Each arm of a spraying quadcopter is a 35 mm tube held at its root by two clamps, 53 mm apart. Please design the lower half of the clamp, one part for both places: 2,400 a year.

Datum: the tube's axis. The floor plate's top face is 24 mm below it, with 4.5 mm holes 22.5 mm either side for M4 screws from underneath. The upper half closes from above with M4 screws on the same two lines, reaching 8 mm below the axis. In the inner clamp a 4 x 10 mm dowel stands on the floor plate, under the axis, and enters a hole in the tube to place it.

With 150 N of lift at the rotor, the tube presses the inner clamp down with 1.27 kN and lifts the outer one with 1.42 kN. The arm must come out without disturbing the floor. Spray may reach it.

The load is modest for metal: 1.27 kN on 35 x 8 mm is 4.5 MPa of pressure, and the lifting force is 0.71 kN in each of two M4 screws. 6061-T6 is enough, and 8 mm plate gives the threads 2 mm of metal on each side.

Seen along the tube the part is one flat outline, so I laser cut it, 54 mm wide. The half round that seats the tube comes with the same cut. It stops 0.3 mm short of the axis, so the halves never meet and the screws squeeze the tube.

One M4 thread runs the full height on each side. The floor screw enters from below and the clamp screw from above, so the arm can be released while the saddle stays put. Between thread and tube 3 mm of metal remain.

The dowel's hole is reamed for a press fit. Every saddle has it, though only the inner one gets a dowel: one part is simpler to stock than two. The holes are drilled in a jig.

The part in FreeCAD (millimetres):

```python
"""Saddle. Screwed to the floor plate from below; a dowel in the inner one places the tube.
Drawn upside down: the origin is on the tube's axis, +Y points down to the floor plate, and Z runs along the tube."""

import FreeCAD as App
import Part
from FreeCAD import Vector

DECK_GAP = 48
SADDLE_W = 54
SADDLE_T = 8
SADDLE_GAP = 0.6
SADDLE_BOLT = 22.5
DOWEL = (4, 10)
TUBE_D = 35
RIGHT = Vector(0, -1, 0)


def rod(at, way, d, length):
    return Part.makeCylinder(d / 2, length, Vector(*at), way)


SADDLE_H = DECK_GAP / 2
SADDLE_HOLES = [*(rod((s * SADDLE_BOLT, SADDLE_H, SADDLE_T / 2), RIGHT, 4, SADDLE_H) for s in (-1, 1)),
                rod((0, SADDLE_H, SADDLE_T / 2), RIGHT, DOWEL[0] - 0.02, SADDLE_H - TUBE_D / 2 + 0.2)]

saddle = Part.makeBox(SADDLE_W, SADDLE_H - SADDLE_GAP / 2, SADDLE_T, Vector(-SADDLE_W / 2, SADDLE_GAP / 2, 0))
corners = [e for e in saddle.Edges if e.BoundBox.ZLength > SADDLE_T / 2]
saddle = saddle.makeFillet(0.4, corners)
saddle = saddle.cut(rod((0, 0, -1), Vector(0, 0, 1), TUBE_D, SADDLE_T + 2))
for hole in SADDLE_HOLES:
    saddle = saddle.cut(hole)

result = saddle
Part.show(result)
```
